A drone's arm plugs into this piece at the end of a carbon spar. Distances run outward from the spar's end, in mm.
- Spar: 35 x 32, fixed for good. A 4 mm rivet of the leg mounting may enter about 31 inboard.
- Arm's plug: diameter 33.91 from 9 to 32.5, 34.91 from 35 to 63, where a shoulder of 39 stops it. O-ring 31.5 x 1.5 at 25. A 3 mm key pin at 45, on one side, sets the angle.
- Collar: two jaws, bore 38, width 18, centred at 51, must squeeze the plug tight. A 3 mm pin below stops them turning; a 3 mm locking pin passes inward, 12 degrees from the top towards the key.
- Connector: 24 in diameter, from -1 to 4, where a flange of 30 bears, with a 3.1 wide key that reaches 13.3 from the axis, in either of two positions 90 degrees apart: below, or on the key pin's side.
- Shell stub: bore 39.5, ends at 31, slides by 1.6 and needs a seal.
- Load: 95 N across the arm, 619 out.
- Rain. 1,800 a year.

Nearly every surface is round about one axis, so the socket is turned, then slit and drilled; only the connector's two keyways are slotted. The weakest section is the root of its tail, 31.7 mm outside and 29.5 inside. There 95 N x 0.619 m = 59 N m gives 75 MPa, which 7075 bears easily.

The tail is 40 mm long and leaves 0.15 mm for glue inside the spar; a rivet backs the bond. Two slits let the collar close the mouth, where the wall is only 1.5 mm. One slit is 3.2 mm wide and flared for the key pin, the other 1.6 mm, so the arm can't enter upside down.

The mouth is 35 mm in bore and the sealing part behind the slits 34 mm. The O-ring, 34.5 mm across, thus has 0.25 mm of room past the slits' edges and is squeezed only further in. But the plug's nose has 0.55 mm of play in the mouth, so an arm held askew can still drag the ring over the slits and pin holes. Their inner edges are drawn sharp and must be rounded by 0.2 mm. A 1.5 mm vent releases the air ahead of the O-ring. Outside, a 39.1 mm land guides the shell, and a 2 mm O-ring in its groove is squeezed by a quarter.

CAD program (build123d, mm):

```python
"""Arm socket. It lies along z, which runs outward; the spar's end is at z = 213, up is -x, and the key's side is +y."""

from build123d import *

DIHEDRAL = 5
ARMS = 6
STUB_BORE = 39.5
STUB_SEAL_AT = 239
STUB_SEAL_SEAT = 36.5
STUB_SEAL_GROOVE = 2.65
COAX_WAY_Z = 35.1
HARDPOINT_RIVETS_X = (166, 180)
HARDPOINT_RIVET_D = 4
RIVET_D = 3.2
RIVET_PLAY = 0.1
RIVET_HOLE, HARDPOINT_RIVET_HOLE = RIVET_D + RIVET_PLAY, HARDPOINT_RIVET_D + RIVET_PLAY
SOCKET_RIVET_AT = 201
TAIL_START, SOCKET_START, SOCKET_FLOOR, FLANGE_START, SOCKET_END = 173, 213, 217, 246.5, 276  # the tail is bonded in the spar
SOCKET_BORE, SOCKET_SEAT, SOCKET_FLANGE = 35, 38, 42
SOCKET_SHANK, SOCKET_LAND, LAND_START = 37, STUB_BORE - 0.4, 234  # the stub rides on the land
SEAL_BORE = 34
SEAL_TAPER = (242, 245)
SOCKET_VENT_D, SOCKET_VENT_AT = 1.5, 220  # lets the air ahead of the plug's O-ring into the shell
JAW_AT = 264
JAW_W = 18
LEVER_SLOPE = 12
CATCH_SOCKET = 4.5
SPIGOT_BORE = 29.5
PIN_L = 4
KEY_SLOT = 3.2
PLAIN_SLOT = 1.6
KEY_FLARE = (2, 4)
RECEPTACLE_D = 24
RECEPTACLE_KEY_R = 13.5
COUPLER_KEY_W = 3.2
CODES = (0, 90)
TUBE_D = 35
TUBE_BORE = 32
BOND = 0.3  # glue line, on the diameter
KEY = (Align.MIN, Align.CENTER, Align.MIN)


def both_sides(half):
    """A closed outline from its right half, which runs from front to rear."""
    return [*half, *[(-x, y) for x, y in reversed(half) if x]]


def turned(points):
    """The section (radius, z) of a round piece."""
    with BuildSketch(Plane.XZ, mode=Mode.PRIVATE) as section:
        Polygon(*points, align=None)
    return section.sketch.faces()[0]


ARM_AXES = [Rot(0, 0, 360 / ARMS * k) * Rot(0, -DIHEDRAL, 0) for k in range(ARMS)]
ALONG = Rot(0, 90, 0)  # lays a turned piece along the arm
HARDPOINT_RIVETS, HARDPOINT_RIVET_DEPTH = [Pos(x, 0, COAX_WAY_Z) for x in HARDPOINT_RIVETS_X], 7
TURNED_RIVETS = [(ARM_AXES[0] * ALONG).inverse() * at for at in HARDPOINT_RIVETS]  # all spars and sockets are drilled alike; the outer rivet takes the socket's tail too
JAW_SEAT, SLIT_START = (JAW_AT - JAW_W / 2 - 0.1, JAW_AT + JAW_W / 2 + 0.1), FLANGE_START + 3.5
STUB_SEAL_WALLS = (STUB_SEAL_AT - STUB_SEAL_GROOVE / 2, STUB_SEAL_AT + STUB_SEAL_GROOVE / 2)
SOCKET_PIN = Pos(SOCKET_SEAT / 2, 0, JAW_AT) * Rot(0, 90, 0)
SOCKET_RIVET = Pos(0, TUBE_D / 2, SOCKET_RIVET_AT) * Rot(-90, 0, 0)
SOCKET_VENT = Pos(0, SOCKET_SHANK / 2, SOCKET_VENT_AT) * Rot(-90, 0, 0)
JAW_CATCH = Rot(0, 0, -LEVER_SLOPE) * Rot(-90, 0, 0)  # z runs out along the locking pin, from the arm's axis
TURNED_CATCH = Pos(0, 0, JAW_AT) * Rot(0, 0, 90) * JAW_CATCH
SOCKET_SLITS = [(1, KEY_SLOT), (-1, PLAIN_SLOT)]  # they let the jaws shut the mouth; only one takes the key, so no arm goes in upside down

tail, bore, seal, hole, groove = (TUBE_BORE - BOND) / 2, SOCKET_BORE / 2, SEAL_BORE / 2, RECEPTACLE_D / 2 + 0.05, JAW_SEAT
shank, land, gland, (near, far) = SOCKET_SHANK / 2, SOCKET_LAND / 2, STUB_SEAL_SEAT / 2, STUB_SEAL_WALLS
with BuildPart() as socket:
    revolve(turned([(SPIGOT_BORE / 2, TAIL_START), (tail - 0.4, TAIL_START), (tail, TAIL_START + 0.4), (tail, SOCKET_START), (shank - 0.6, SOCKET_START), (shank, SOCKET_START + 0.6),
                    (shank, LAND_START), (land, LAND_START + 2), (land, near), (gland, near), (gland, far), (land, far),
                    (land, FLANGE_START), (SOCKET_FLANGE / 2, FLANGE_START), (SOCKET_FLANGE / 2, groove[0]), (SOCKET_SEAT / 2, groove[0]), (SOCKET_SEAT / 2, groove[1]), (SOCKET_FLANGE / 2 - 0.5, groove[1]),
                    (SOCKET_FLANGE / 2 - 0.5, SOCKET_END - 0.5), (SOCKET_FLANGE / 2 - 1, SOCKET_END), (bore + 0.5, SOCKET_END), (bore, SOCKET_END - 1), (bore, SEAL_TAPER[1]), (seal, SEAL_TAPER[0]),
                    (seal, SOCKET_FLOOR), (hole, SOCKET_FLOOR), (hole, SOCKET_START), (SPIGOT_BORE / 2, SOCKET_START)]), Axis.Z)
    for side, width in SOCKET_SLITS:
        with BuildSketch(Plane.XZ):
            with Locations((0, SOCKET_END)):
                SlotOverall(2 * (SOCKET_END - SLIT_START), width, rotation=90)
            if width == KEY_SLOT:
                Polygon(*both_sides([(width / 2, SOCKET_END - KEY_FLARE[1]), (width / 2 + KEY_FLARE[0], SOCKET_END)]), align=None)
        extrude(amount=-side * SOCKET_FLANGE, mode=Mode.SUBTRACT)
    with Locations(*[Pos(0, 0, SOCKET_START) * Rot(0, 0, code) for code in CODES]):
        Box(RECEPTACLE_KEY_R, COUPLER_KEY_W, SOCKET_FLOOR - SOCKET_START, align=KEY, mode=Mode.SUBTRACT)
    for at, d in ((SOCKET_PIN, KEY_SLOT), (TURNED_CATCH * Pos(0, 0, SOCKET_SEAT / 2), CATCH_SOCKET), (SOCKET_RIVET, RIVET_HOLE), (SOCKET_VENT, SOCKET_VENT_D)):
        with Locations(at):
            Hole(d / 2, PIN_L)
    with Locations(TURNED_RIVETS[1]):
        Hole(HARDPOINT_RIVET_HOLE / 2, HARDPOINT_RIVET_DEPTH)

result = socket.part
```
